Three of these hold a flat steel badge, 3.2 kg in all, in front of a machine's front panel. The back of the badge is z = 0 and the panel's front face is z = 55. A rim of the same depth runs round the badge's edge, so the length matters: the badge should sit down on the rim without a gap.

The panel is 2 mm sheet with a 6.6 mm hole at each post. An M6 x 12 button-head screw comes through it from behind. Nothing may show on the badge's front. Someone's knee may push the badge sideways with 200 N; let one post stand that alone. Indoors, painted. 600 a year.

A spacer with a thread in one end does the job. It is turned from 16 mm S235 bar to 55 mm, the same depth as the rim, and its plain end is welded to the back of the badge, so the front stays clean.

The other end has an M6 thread, 14 mm deep. The screw loses 2 mm in the panel and enters 10, so it clamps before it can bottom.

Sideways, 200 N at 55 mm make 11 N m. At the threaded end a 16 mm round has a modulus of 394 mm³, so the stress is 28 MPa. The diameter also gives the thin panel a broad face to be pulled against, well beyond its 6.6 mm hole. A 0.5 mm chamfer on that end keeps a burr from holding it off the sheet.

The model, in CadQuery:

```python
"""Badge post."""

import cadquery as cq

PITCH = 1  # M6
BADGE_RIM = 55
BADGE_POST_D = 16

post = (
    cq.Workplane("XY")
    .circle(BADGE_POST_D / 2)
    .extrude(BADGE_RIM)
    .faces(">Z")
    .chamfer(0.5)
)

# Blind thread, drilled three pitches deeper.
post = post.faces(">Z").workplane(origin=(0, 0, BADGE_RIM)).hole(6, 14)
post = post.faces(">Z").workplane(origin=(0, 0, BADGE_RIM)).hole(6 - PITCH, 14 + 3 * PITCH)

result = post
```
